Each of a drone's two folding legs has a spar inside a thin streamlined fairing. At the hinge end, a piece must centre the fairing's two half shells on the leg's metal socket and close them against dirt and air. Measured along the leg from its hinge pin, the socket is a 17 mm square bar from 36 to 80 mm, and the shells begin at 36 mm. There they form an ellipse 33 mm wide and 44 mm high outside, with walls of 0.5 mm, and taper gently towards the foot. The spar carries the landings, which bring 84 N m to the hinge at 4 g, and its foot then springs by about 80 mm. The shells are glued to it there too and must bend with it. This brings up to 8 N m here, besides the air loads on the shells and their own weight. The aircraft lives outdoors, and 80 pieces are needed a year.

An awkward change of shape, from a square bar to a tapering ellipse, makes this a job for powder-printed PA12. An end plate 1.5 mm thick closes the leg. Its rim is flush with the outside of the shells, which stop 0.15 mm behind it.

From the plate a thin elliptical spigot reaches 12 mm into the shells, 0.08 mm under their inner faces, which is room for the glue. A square sleeve of the same length surrounds the socket, with a 17.3 mm opening for another glue line. The spigot's wall is 1.1 mm thick and the sleeve's 1.2 mm, and the space between them is left open towards the foot, which saves weight and lets the loose powder out.

With only the plate between sleeve and spigot, the piece is too weak for a landing of 4 g. It yields and so sheds part of the load, but about 4 N m remain. These are 100 N at its top and bottom, 11 mm from the sleeve: 1100 N mm on 20 x 1.5² / 6 = 7.5 mm³, or about 150 MPa. With the help of the plate's sides it is still some 100, and PA12 bears about 48. So four ribs 2 mm thick carry the sleeve's two side walls on, up and down, to the spigot, over the full 12 mm. The stiffer piece then takes the whole 8 N m, which are 125 N on each rib with a lever of 6.3 mm: 790 N mm on 2 x 12² / 6 = 48 mm³, or 16 MPa. The space stays open towards the foot.

The part in CadQuery (millimetres):

```python
"""Leg root. Carries the shells on the knuckle's socket, and closes them."""

import math
import cadquery as cq

BOND = 0.08
GLUE_PLAY = 0.3
LEG_START, LEG_END = 36, 700
LEG_ROOT, LEG_TIP, LEG_WALL = (16.5, 22), (9.6, 9.6), 0.5  # half width and half height
LEG_SOCKET = (17, 44)
COLLAR_L = 12


def sin(degrees):
    return math.sin(math.radians(degrees))


def cos(degrees):
    return math.cos(math.radians(degrees))


def steps(a, b, count):
    return [a + (b - a) * k / count for k in range(count + 1)]


def loop(points):
    """A closed wire through the points, in two halves."""
    half = len(points) // 2
    runs = (points[:half + 1], points[half:] + points[:1])
    return cq.Wire.assembleEdges([cq.Edge.makeSpline(run, parameters=list(range(len(run)))) for run in runs])


def leg_body(y0, y1, depth):
    def section(y):
        t = (y - LEG_START) / (LEG_END - LEG_START)
        w, h = (a + (b - a) * t - depth for a, b in zip(LEG_ROOT, LEG_TIP))
        return loop([cq.Vector(w * sin(a), y, -h * cos(a)) for a in range(0, 360, 15)])
    return cq.Workplane(obj=cq.Solid.makeLoft([section(y) for y in steps(y0, y1, 3)]))


half, wall, rib = (LEG_SOCKET[0] + GLUE_PLAY) / 2, 1.2, 2


def square(more):
    side = 2 * (half + more)
    return cq.Workplane(origin=(0, LEG_START - 3, 0)).box(side, COLLAR_L + 5, side, centered=(True, False, True))


# They carry the sleeve's side walls on to the spigot, and end within the tool that hollows the piece, which so stays whole
ribs = (
    cq.Workplane(origin=(0, LEG_START - 3, 0))
    .pushPoints([(-half - wall + rib / 2, 0), (half + wall - rib / 2, 0)])
    .box(rib, COLLAR_L + 3.5, 60, centered=(True, False, True))
)
hollow = leg_body(LEG_START, LEG_START + COLLAR_L + 1, LEG_WALL + wall).cut(square(wall)).cut(ribs)

result = (
    leg_body(LEG_START - 1.5, LEG_START - 0.15, 0)
    .union(leg_body(LEG_START - 1, LEG_START + COLLAR_L, LEG_WALL + BOND))
    .cut(hollow)
    .cut(square(0))
)
```
